This part turns with a hose drum and passes two gases from a fixed shaft to the two hoses. Datum: its outer end, along the axis.

- The shaft's stem is 21.94 mm across. It carries O-rings of 2 mm cord in 18.5 mm grooves at 8, 26, 36 and 54 mm, and gas holes at 17 mm for oxygen and 45 mm for fuel. A circlip sits just past 60 mm.
- The drum's hub surrounds it: bore 36 mm, narrowing to 34.7 mm. A slot in the hub, 18 mm narrowing to 16.6 mm, turns the part against 1.1 Nm of drag. The drum's weight is carried elsewhere.
- Each hose joins by an M12 × 1 nipple, left-hand for fuel, with a 10 × 1.5 O-ring. The fittings run straight for 47 mm; their nuts are 25.4 mm over corners. The hose then winds at 115 mm radius and may not bend tighter than 60 mm.
- Oxygen at 20 bar and acetylene at 1.5 bar, but both passages must hold 20 bar; a leak between 26 and 36 mm must escape to air.
- 4,000 a year, oxygen-clean.

A radial port would have its face at least 31 mm from the axis. With 47 mm of fittings only 37 mm would be left for a 60 mm bend. So both ports branch off an arm and point the way the hose winds, their axes passing 37.7 mm from the centre. They lie 28 mm apart along the axis, which leaves the nuts 2.6 mm.

The sleeve and arm are hot forged in brass CW617N, with under 70% copper for acetylene. The arm is 15 mm wide, so it floats in the hub's slot, and the 33 mm sleeve floats in the hub.

The 22 mm bore squeezes the O-rings by 12.5%. Each gallery is 28 mm across, leaving a 2.5 mm wall: 2 MPa × 14 / 2.5 = 11 MPa. Galleries and the 2 mm vent open into recesses with sloped edges, so no ring passes a drilled edge on assembly. The radial drillings are closed by pressed plugs.

CAD program (CadQuery, mm):

```python
"""Swivel body. z = 0 is its outer end."""

from math import cos, radians, sin, tan
import cadquery as cq

STEM_D = 22
DRILLING = 5.5
BODY_R, BODY_L, PORTS, GALLERY_D, GALLERY_W = 16.5, 60, (17, 45), 28, 7
VENT_Z = sum(PORTS) / 2
VENT_D = 2
ARM_W, ARM_R, ARM_FROM, ARM_TO = 15, 57, PORTS[0] - 12, PORTS[1] + 12
LINK_R, PORT_LEAN, PORT_FACE = 46, 35, 24  # the ports branch off two radial drillings, and point the way the hose is wound
LEAD_IN = (0.6, 1.6)  # for the O-rings, at the bore's mouth, both galleries and the vent
PLUG_D = 6
PLUG_SEAT = 6.5
PORT_D = 12
PORT_PITCH = 1
TAP_L = 15.5
PORT_DEPTH = 17.3
RELIEF_L = 2.5
GLAND_D = 12.8
GLAND_MOUTH = 13.7


def turned(points, plane):
    """Revolves an outline of (radius, height) about the y axis of `plane`."""
    return cq.Workplane(plane).polyline(points).close().revolve(360, (0, 0, 0), (0, 1, 0))


def port(k):
    """Plane through the axis of one of the body's two ports, which is its y axis."""
    lean = radians(PORT_LEAN)
    return cq.Plane((LINK_R, 0, PORTS[k]), (cos(lean), sin(lean), 0), (0, 0, 1))


def tapped_port(k):
    """M12 x 1 port for a nipple."""
    core_r = (PORT_D - PORT_PITCH) / 2
    mouth_l = (GLAND_MOUTH - GLAND_D) / 2 / tan(radians(30))
    return turned(
        [
            (0, PORT_FACE),
            (GLAND_MOUTH / 2, PORT_FACE),
            (GLAND_D / 2, PORT_FACE - mouth_l),
            (GLAND_D / 2, PORT_FACE - RELIEF_L),
            (PORT_D / 2, PORT_FACE - RELIEF_L),
            (PORT_D / 2, PORT_FACE - TAP_L),
            (core_r, PORT_FACE - TAP_L),
            (core_r, PORT_FACE - PORT_DEPTH),
            (0, PORT_FACE - PORT_DEPTH - 0.6 * core_r),
        ],
        port(k),
    )


def body_forging():
    """Sleeve and arm, parted in the arm's middle plane; the ports lie in the slope of its hump."""
    side = ARM_W / 2
    inner, outer = [port(0).toWorldCoords((x, PORT_FACE, 0)) for x in (-11, 10.5)]
    arm = (
        cq.Workplane("XY")
        .polyline([
            (0, -side), (ARM_R - 0.5, -side), (ARM_R, 0), (ARM_R - 0.5, side),
            (outer.x, outer.y), (inner.x, inner.y), (inner.x - 0.6, side), (0, side),
        ])
        .close()
        .extrude(BODY_L)
    )
    arm_sides = (
        cq.Workplane("YZ")
        .polyline([
            (-15, ARM_FROM + 1), (0, ARM_FROM), (30, ARM_FROM + 2),
            (30, ARM_TO - 2), (0, ARM_TO), (-15, ARM_TO - 1),
        ])
        .close()
        .extrude(ARM_R + 1)
    )
    sleeve = cq.Workplane("XY").circle(BODY_R).extrude(BODY_L)
    return arm.intersect(arm_sides).union(sleeve)


def bore_outline():
    """The body's bore as (radius, z). Every cross hole opens into a recess with lead-ins, so that no seal passes a drilled edge."""
    r, (rise, run) = STEM_D / 2, LEAD_IN
    recesses = [(z - width / 2, z + width / 2) for z, width in ((PORTS[0], GALLERY_W), (VENT_Z, VENT_D + 0.6), (PORTS[1], GALLERY_W))]
    return [(r + rise, 0), (r, run), *[point for a, b in recesses for point in ((r, a - run), (r + rise, a), (r + rise, b), (r, b + run))], (r, BODY_L)]


body = body_forging().cut(turned([(0, 0), *bore_outline(), (0, BODY_L)], cq.Plane.named("XZ")))

for k, z in enumerate(PORTS):
    gallery = cq.Workplane("XY", origin=(0, 0, z - GALLERY_W / 2)).circle(GALLERY_D / 2).extrude(GALLERY_W)

    # a gas drilling, with a reamed seat at its mouth into which a plug is pressed down to the step
    mouth = cq.Workplane("YZ", origin=(ARM_R, 0, z))
    drilling = mouth.circle(DRILLING / 2).extrude(-(ARM_R - GALLERY_D / 2 + 1))
    seat = mouth.circle(PLUG_D / 2).extrude(-PLUG_SEAT)

    # the drilling that joins the port to it, ending in the drill's point
    branch = turned([(0, PORT_FACE), (DRILLING / 2, PORT_FACE), (DRILLING / 2, 0), (0, -0.3 * DRILLING)], port(k))

    body = body.cut(gallery).cut(drilling).cut(seat).cut(branch).cut(tapped_port(k))

vent = cq.Workplane("YZ", origin=(0, 0, VENT_Z)).circle(VENT_D / 2).extrude(-(BODY_R + 1))  # vent between the two middle seals

result = body.cut(vent)
```
